- Carries a belt tensioner's ball bearing in a narrow belt room, and a second tensioner on its free end.
- Datum: the room's floor, distances outwards.
- Floor: aluminium, with an 8 mm hole. An M5 screw comes through from behind and reaches 8 mm past the datum. Sliding it in the hole, 1.5 mm each way, sets the tension.
- Bearing: 10 × 26 × 12 mm. The belt on its outer ring runs from 5 to 14 mm.
- Second tensioner: seats on a flat face at 14.5 mm, held by an M5 screw that reaches 5.5 mm in.
- Each belt pushes sideways with up to 140 N, at 9.5 and 26.5 mm.
- Annual quantity 300.

One M5 thread right through the stud takes both screws: 8 mm from behind and 5.5 mm from the front fit in its 14.5 mm with 1 mm between their ends.

The foot is 14 mm across and 2.5 mm thick. It keeps the bearing's outer ring off the floor. Inside its 0.5 mm chamfer the flat seat is 13 mm across, and still covers the 8 mm hole by 1 mm when the stud is shifted fully to one side. The journal is 9.97 mm by 12 mm, so the bearing slips on with retaining compound and ends flush with the stud's face.

The belts together push 280 N. With about 5 kN in the rear screw, friction holds roughly 0.15 × 5,000 = 750 N, so the setting stays put. Their tilting moment is 140 × (9.5 + 26.5) = 5.0 N m, small against that clamp.

Free-cutting steel is strong enough, and turns and taps quickly in one chucking.

CAD program (CadQuery, mm):

```python
"""Idler stud."""

import cadquery as cq

SLIP = 0.03
LEAD_IN = 0.5

# steps (d, z from, z to)
IDLER_STUD = [(14, 0, 2.5), (10 - SLIP, 2.5, 14.5)]
IDLER_THREAD = 5

(flange_d, _, flange_top), (stud_d, _, stud_top) = IDLER_STUD

flange = (
    cq.Workplane("XY")
    .circle(flange_d / 2)
    .extrude(flange_top)
    .edges("%CIRCLE")
    .chamfer(LEAD_IN)
)

stud = (
    cq.Workplane("XY", origin=(0, 0, flange_top))
    .circle(stud_d / 2)
    .extrude(stud_top - flange_top)
    .faces(">Z")
    .edges()
    .chamfer(LEAD_IN)
)

result = flange.union(stud).faces(">Z").workplane(origin=(0, 0, stud_top)).hole(IDLER_THREAD)
```
